This piece closes the left end of a benchtop saw's table and carries the post for its guide bar. Measure x inward from its outer face, y rearward from the cut line, and z down from the table top. A bearer 30 mm wide lies in its corner from y = 2 to 295 and z = 11 to 26, with holes for M6 screws from below at x = 19, y = 8 and 289, and M6 threads in its side at z = 18.5, y = 47.5, 72.5, 97.5 and 122.5. An M5 leg screw passes at x = 19, y = 258. The post's foot, 20 x 50 mm, stands at z = 26, centred on x = 14.2, y = -41, with M8 threads 14 mm either side in y and a 4 mm dowel in the middle. The post brings 100 N down and a 100 N push along x, 143 mm above its foot. Indoor use with some cutting fluid; 200 a year.

The bearer needs a floor and a wall at right angles, and the post a floor beside it, so a stock angle does the job with only sawing and drilling. I choose bright square-edge angle, 30 x 30 x 4 mm in S235, zinc-plated against the fluid. Ordinary hot-rolled angle has a large root radius that would hold both neighbours off their seats.

It is 361 mm long, from y = -66 to 295, so it runs under the whole post foot. The 100 N acts 49 mm ahead of the first bearer screw: 4.9 N m on a section modulus of about 850 mm³ is 6 MPa. The push twists the angle with 100 x 143 = 14.3 N m; on an open 4 mm section that is about 48 MPa.

All holes but one are plain clearance holes, drilled in a jig. The 4 mm dowel hole is reamed, because the post swivels on it while it is lined up. At 4.00 H7 it would bind: a standard m6 dowel measures 4.004 to 4.012 mm, and the zinc closes the hole further. So the hole is 4.02 H7 and reamed after plating, which leaves the dowel 0.008 to 0.028 mm of play.

CAD program (CadQuery, mm):

```python
"""Left angle. Here z points up from the table top, so the brief's depths are negative."""

import cadquery as cq

CLEARANCE = {3: 3.4, 4: 4.5, 5: 5.5, 6: 6.6, 8: 9.0}
LEAD_IN = 0.4
SIDES = (-1, 1)
TABLE_W = 295
ANGLE, ANGLE_T, ANGLE_Y = 30, 4, -66  # bright square-edge angle, DIN 59370
SLOT = 4
RAIL_LAND = 12
REBATE = 11
BEARER_W, BEARER_H = 30, ANGLE - ANGLE_T - REBATE
BEARER_X = ANGLE_T + BEARER_W / 2
CORNER_SCREW_Y = (SLOT / 2 + RAIL_LAND / 2, TABLE_W - RAIL_LAND / 2)
BOLT_PLATE_Y = (60, 110)
BOLT_PITCH = 25
SIDE_SCREW_Y = [y + side * BOLT_PITCH / 2 for y in BOLT_PLATE_Y for side in SIDES]
SIDE_SCREW_Z = -REBATE - BEARER_H / 2
REAR_LEG_Y = 258
BAR_Y = -41
POST_T = 20
POST_Z = ANGLE_T - ANGLE
POST_PLAY, POST_SCREW_Y = 0.2, 14  # each post swivels on one dowel into line with the bar before it is bolted down
POST_FACE = ANGLE_T + POST_PLAY + POST_T
POST_X = POST_FACE - POST_T / 2
DOWEL_BORE = 4.02  # after plating, so that the post's dowel turns in it

flange = cq.Workplane("XY", origin=(0, 0, POST_Z))
web = cq.Workplane("YZ", origin=(ANGLE_T, 0, 0))

result = (
    cq.Workplane("XZ", origin=(0, ANGLE_Y, 0))
    .polyline([(0, 0), (0, -ANGLE), (ANGLE, -ANGLE), (ANGLE, POST_Z), (ANGLE_T, POST_Z), (ANGLE_T, 0)])
    .close()
    .extrude(-(TABLE_W - ANGLE_Y))
    # post screws and dowel
    .copyWorkplane(flange)
    .pushPoints([(POST_X, BAR_Y + side * POST_SCREW_Y) for side in SIDES])
    .hole(CLEARANCE[8])
    .copyWorkplane(flange)
    .pushPoints([(POST_X, BAR_Y)])
    .cskHole(DOWEL_BORE, DOWEL_BORE + 2 * LEAD_IN, 90)
    # corner and rear leg screws
    .copyWorkplane(flange)
    .pushPoints([(BEARER_X, y) for y in CORNER_SCREW_Y])
    .hole(CLEARANCE[6])
    .copyWorkplane(flange)
    .pushPoints([(BEARER_X, REAR_LEG_Y)])
    .hole(CLEARANCE[5])
    # side screws
    .copyWorkplane(web)
    .pushPoints([(y, SIDE_SCREW_Z) for y in SIDE_SCREW_Y])
    .hole(CLEARANCE[6])
)
```
